One side of a robot's elbow runs on a reducer; the other needs a fixed journal, and this is it. The elbow's wiring passes through its middle, plugs included, so keep at least 45 mm clear and leave no sharp edges.

Take the milled seat on the outside of the fork cheek as datum and measure inward along the elbow axis. The seat is 88 mm across. A 64 mm bore runs through the 10.5 mm wall, with four M4 threads on a 74 mm circle at 45°. The bearing is 60 × 78 × 10 mm and lies from 13 to 23 mm. Its outer ring is bonded into the elbow, whose face is also at 13 mm and turns. The inner ring must stay free to slide, because the reducer alone locates the elbow endwise.

Cheek bore and reducer axis may differ by about 0.1 mm. Radial load reaches 1.5 kN. Make 300 a year.

The possible offset of 0.1 mm decides the fit. The pilot is 63.8 mm in a 64 mm bore, and the M4 screws pass through 4.5 mm holes. The bearing centres the stub first; then the screws are tightened. Four of them at about 4 kN and 0.15 friction hold 2.4 kN against the 1.5 kN load.

It is round all over, so I turn it from C45. Steel also stands up to the small movements of the sliding ring better than aluminium. The journal is 59.98 mm, and its shoulder stops 0.5 mm short of the ring to leave endwise play.

A 50 mm bore clears the wiring and leaves 5 mm of wall under the bearing. Bending in the tube stays below 2 N/mm². The flange is 84 × 5 mm. Both mouths of the bore are chamfered for the cables, and the part is blackened.

CAD program (CadQuery, mm):

```python
"""J3 stub."""

import cadquery as cq

CLEAR = {2.5: 2.9, 3: 3.4, 4: 4.5, 5: 5.5, 6: 6.6, 8: 9.0}  # ISO 273 medium
LEAD_IN = 0.5
FIT = 0.02  # the play of a spigot, shaft or bearing ring that slides into its seat
MILLED_FIT = 0.2  # the play of a large seat or spigot that is milled round
FLOAT = 0.5  # beside the sliding ring of a support bearing: the reducer alone locates its joint endwise
BEARINGS = {"6821": (105, 130, 13, 340), "6812": (60, 78, 10, 105), "6807": (35, 47, 7, 28), "6903": (17, 30, 7, 18), "6800": (10, 19, 5, 5), "688": (8, 16, 5, 4), "686": (6, 13, 5, 3)}  # bore, outside, width, grams

FORK_SEAT = 81
J3_STUB_SCREWS = (74, 4, 4)
ELBOW_HALF = 68


def stub(bearing, flange, thickness, pilot, reach, bore, screws):
    """A hollow journal in a fork cheek, lined up by its bearing and then screwed tight; its flange lies on z = 0."""
    journal, width, pilot = BEARINGS[bearing][0] - FIT, BEARINGS[bearing][2], pilot - MILLED_FIT
    circle, screw, count = screws

    shoulder = cq.Workplane("XY").circle(pilot / 2).extrude(FLOAT - reach).faces("<Z").edges().chamfer(0.3)
    shaft = cq.Workplane("XY").circle(journal / 2).extrude(-reach - width).faces("<Z").edges().chamfer(LEAD_IN)

    return (
        cq.Workplane("XY")
        .circle(flange / 2)
        .extrude(thickness)
        .edges("%CIRCLE")
        .chamfer(0.3)
        .union(shoulder)
        .union(shaft)
        .faces(">Z")
        .workplane(origin=(0, 0, thickness))
        .hole(bore)
        .faces(">Z")
        .edges(cq.selectors.RadiusNthSelector(0))
        .chamfer(2)
        .faces("<Z")
        .edges(cq.selectors.RadiusNthSelector(0))
        .chamfer(0.8)
        .faces(">Z")
        .workplane(origin=(0, 0, thickness))
        .polarArray(circle / 2, 45, 360, count)
        .hole(CLEAR[screw])
    )


J3_STUB_T = 5

result = stub("6812", 84, J3_STUB_T, 64, FORK_SEAT - ELBOW_HALF, 50, J3_STUB_SCREWS)
```
